Chassis plate of a small indoor line-following robot; five a year. Millimetres from the floor under the axle's middle: x left, y rear, z up.

- Gearmotors lie on it at z 16.5; M2 screws at (±41.5, ±10).
- Tyres: 43 diameter, inner faces x ±48.5.
- Caster beneath, mounting face z 11.5; M2 at (±11, -100).
- Pillars: M3 at (±35, -96), (±35, 30).
- Upright magnet plate: two tabs 20 x 5 at (±13, -107.5). Wall hits push it with 340 N, 11 above the deck. The magnet's face, y -125, must lead.
- Line sensor beneath: M2 at (±12, -76); plugs, 13 wide, rise at (0, -66); leads stick up at x 0 and ±18, y -85.
- Colour sensor on top: M2 at (-50, -83.5), (-50, -61.5); its underside parts start at x -54.5, y -87 to -58.
- Battery 38 x 69, centred (0, 11).
- Students must see through it.

The motors' and caster's faces leave exactly 5 mm between them, so that is the sheet. It must be clear and comes in fives, so I laser-cut cast acrylic.

The outline follows the neighbours. The front is 143 wide and carries the colour sensor, with a wing ahead of it as a partial guard. A long arc then narrows the deck to 93, which clears each tyre by 2. It ends at y 46, just behind the battery, and at y -117 in front, 8 behind the magnet's face.

The colour sensor looks through a notch open to the side, cut to x -54. A slot lets the line sensor's plugs up, and three 6 mm holes clear its leads.

The tab slots have 0.4 play for cement and small round reliefs in their corners, where acrylic starts to crack. A wall hit bends the section through the slots with 340 x 13.5 = 4,600 N mm; about 90 mm of width remains, so the stress is 12 MPa.

The model, in FreeCAD:

```python
"""Lower deck. x and y are the brief's; z = 0 is the deck's underside, 11.5 above the floor."""

import math
import FreeCAD as App
import Part
from FreeCAD import Vector

SIDES = (1, -1)  # left, right
ACRYLIC_T = 5
M3_CLEAR, M2_CLEAR = 3.4, 2.4
PITCH = 2.54
MOTOR_FACE_X = 54.5
LOWER_FRONT, WING_HALF, WING_R, FLANK_R, WAIST_HALF = -117, 71.5, 25, 120, 46.5
LOWER_REAR, LOWER_REAR_R = 46, 10
WINDOW_R = 3
PILLAR_X, PILLAR_YS = 35, (-96, 30)
PILLARS = [(s * PILLAR_X, y) for y in PILLAR_YS for s in SIDES]
PLATE_Y = -110
TAB_X, TAB_W, TAB_PLAY, TAB_RELIEF = 13, 20, 0.4, 0.5
EAR_BACK = 13
EAR_Y = 10
CLAMP_SCREWS = [(s * (MOTOR_FACE_X - EAR_BACK), k * EAR_Y) for s in SIDES for k in SIDES]
CASTER_Y = -100
CASTER_EAR_X = 11
CASTER_SCREWS = [(s * CASTER_EAR_X, CASTER_Y) for s in SIDES]
LINE_Y = -76
LINE_EYE_PITCH = 18
LINE_EYE_Y = -9
LINE_SCREW_X, LINE_HEADER_Y = 12, 10
LINE_EYES = [(k * LINE_EYE_PITCH, LINE_EYE_Y) for k in (-1, 0, 1)]
LINE_SCREWS = [(s * LINE_SCREW_X, LINE_Y) for s in SIDES]
COLOUR_X = -61.5
COLOUR_Y = -72.5
COLOUR_W = 28
COLOUR_L = 32
COLOUR_HOLE_X, COLOUR_HOLE_Y, COLOUR_NOTCH_X = 11.5, 11, -54
COLOUR_SCREWS = [(COLOUR_X + COLOUR_HOLE_X, COLOUR_Y + s * COLOUR_HOLE_Y) for s in SIDES]

Z = Vector(0, 0, 1)


def block(x, y, width, length):
    """A box through the deck, centred on x, y."""
    return Part.makeBox(width, length, ACRYLIC_T, Vector(x - width / 2, y - length / 2, 0))


def window(x, y, width, length, radius):
    """A block with rounded upright edges."""
    box = block(x, y, width, length)
    return box.makeFillet(radius, [e for e in box.Edges if e.BoundBox.ZLength > 1])


def hole(x, y, radius):
    return Part.makeCylinder(radius, ACRYLIC_T, Vector(x, y, 0))


wing_y = LOWER_FRONT + WING_R
# the waist's fillet touches both the flank's arc and the straight side
flank_x = WING_HALF - FLANK_R
waist_x = WAIST_HALF + ACRYLIC_T
waist_y = wing_y + math.sqrt((FLANK_R + ACRYLIC_T) ** 2 - (waist_x - flank_x) ** 2)
flank_angle = math.degrees(math.atan2(waist_y - wing_y, waist_x - flank_x))
rear_x, rear_y = WAIST_HALF - LOWER_REAR_R, LOWER_REAR - LOWER_REAR_R

plan = Part.Wire([
    Part.makeLine(Vector(0, LOWER_FRONT, 0), Vector(WING_HALF - WING_R, LOWER_FRONT, 0)),
    Part.makeCircle(WING_R, Vector(WING_HALF - WING_R, wing_y, 0), Z, 270, 360),
    Part.makeCircle(FLANK_R, Vector(flank_x, wing_y, 0), Z, 0, flank_angle),
    Part.makeCircle(ACRYLIC_T, Vector(waist_x, waist_y, 0), Z, 180, 180 + flank_angle),
    Part.makeLine(Vector(WAIST_HALF, waist_y, 0), Vector(WAIST_HALF, rear_y, 0)),
    Part.makeCircle(LOWER_REAR_R, Vector(rear_x, rear_y, 0), Z, 0, 90),
    Part.makeLine(Vector(rear_x, LOWER_REAR, 0), Vector(0, LOWER_REAR, 0)),
    Part.makeLine(Vector(0, LOWER_REAR, 0), Vector(0, LOWER_FRONT, 0)),
])
half = Part.Face(plan).extrude(Vector(0, 0, ACRYLIC_T))
deck = half.fuse(half.mirror(Vector(0, 0, 0), Vector(1, 0, 0))).removeSplitter()

# the colour sensor looks through here
cuts = [window(COLOUR_NOTCH_X - COLOUR_W / 2, COLOUR_Y, COLOUR_W, COLOUR_L + 2, WINDOW_R)]
for s in SIDES:
    x, y = s * TAB_X, PLATE_Y + ACRYLIC_T / 2
    cuts.append(block(x, y, TAB_W + TAB_PLAY, ACRYLIC_T + TAB_PLAY))
    cuts += [hole(x + i * TAB_W / 2, y + j * ACRYLIC_T / 2, TAB_RELIEF) for i in SIDES for j in SIDES]
cuts.append(window(0, LINE_Y + LINE_HEADER_Y, 7 * PITCH, 6, 2))  # the line sensor's plugs
cuts += [hole(x, LINE_Y + y, 3) for x, y in LINE_EYES]  # clear the sensors' leads
cuts += [hole(x, y, M3_CLEAR / 2) for x, y in PILLARS]
cuts += [hole(x, y, M2_CLEAR / 2) for x, y in CLAMP_SCREWS + CASTER_SCREWS + LINE_SCREWS + COLOUR_SCREWS]

result = deck.cut(cuts).removeSplitter()
Part.show(result)
```
